Joins the filler pipe to the side of a spraying drone's tank, so that it can be taken off. Datum: centre of the 66 mm port in the tank wall, z outward, mm.
- Tank side: four blind M5 sockets at (±44, ±32), their 20 mm faces standing 2 proud of the wall, threads 12 deep. The wall is only 3 thick and gives a little.
- Seal: soft sponge ring, 80 outside, 68 inside, 6 thick when free; it wants squeezing to about 4.
- Screws: M5 x 20 with 1 mm washers.
- Outer side: polyethylene (HDPE) pipe, 75 outside, 66 bore, to be joined for good.
- Liquid stands at most 0.1 m above the port. Pesticides and fertiliser.
- 200 a year.

The pipe is welded on by hot plate, so the flange is HDPE as well. For 200 a year I mill it from plate.

How far the sponge is squeezed should not depend on the screws. The flange therefore seats on the four socket faces, 2 mm off the wall, and a recess 2 mm deep adds the rest. That gives the ring its 4 mm. The recess is 81 mm across, half a millimetre larger than the ring all round, and stays 3.9 mm clear of the socket faces.

The plate is 8 mm thick. Under the recess 6 mm remain, and the M5 x 20 screws reach 20 - 8 - 1 = 11 mm into their 12 mm threads without bottoming.

The outline is 106 x 88 mm with 9 mm corners, which leaves 6 mm of plate outside the screw holes. The bore is 66 mm like the pipe, so the two meet without a step. The hot plate raises a bead inside, which would hold residue; it is cut flush through the flange's bore after welding. At the sponge ring, which is 68 mm inside, a groove 1 mm deep and 4 mm wide remains. It does hold residue, and has to be rinsed out with the tank.

The part in FreeCAD (millimetres):

```python
"""Filler flange. The origin lies on its seating face, 2 mm outside the brief's datum; z points outward."""

import FreeCAD as App
import Part
from FreeCAD import Vector

FILLER_BORE = 66
FLANGE = (106, 88, 8)
FLANGE_SCREWS = (88, 64)
FLANGE_RECESS = (81, 2)
CLEARANCE = {3: 3.4, 4: 4.5, 5: 5.5}

FLANGE_HOLES = [(sx * FLANGE_SCREWS[0] / 2, sy * FLANGE_SCREWS[1] / 2) for sx in (1, -1) for sy in (1, -1)]

flange = Part.makeBox(*FLANGE, Vector(-FLANGE[0] / 2, -FLANGE[1] / 2, 0))
corners = [e for e in flange.Edges if e.BoundBox.ZLength > FLANGE[2] / 2]
flange = flange.makeFillet(9, corners)

cuts = [Part.makeCylinder(FILLER_BORE / 2, FLANGE[2] + 2, Vector(0, 0, -1))]
for x, y in FLANGE_HOLES:
    cuts.append(Part.makeCylinder(CLEARANCE[5] / 2, FLANGE[2] + 2, Vector(x, y, -1)))
flange = flange.cut(cuts)

recess = Part.makeCylinder(FLANGE_RECESS[0] / 2, FLANGE_RECESS[1])
flange = flange.cut(recess)

result = flange.removeSplitter()
Part.show(result)
```
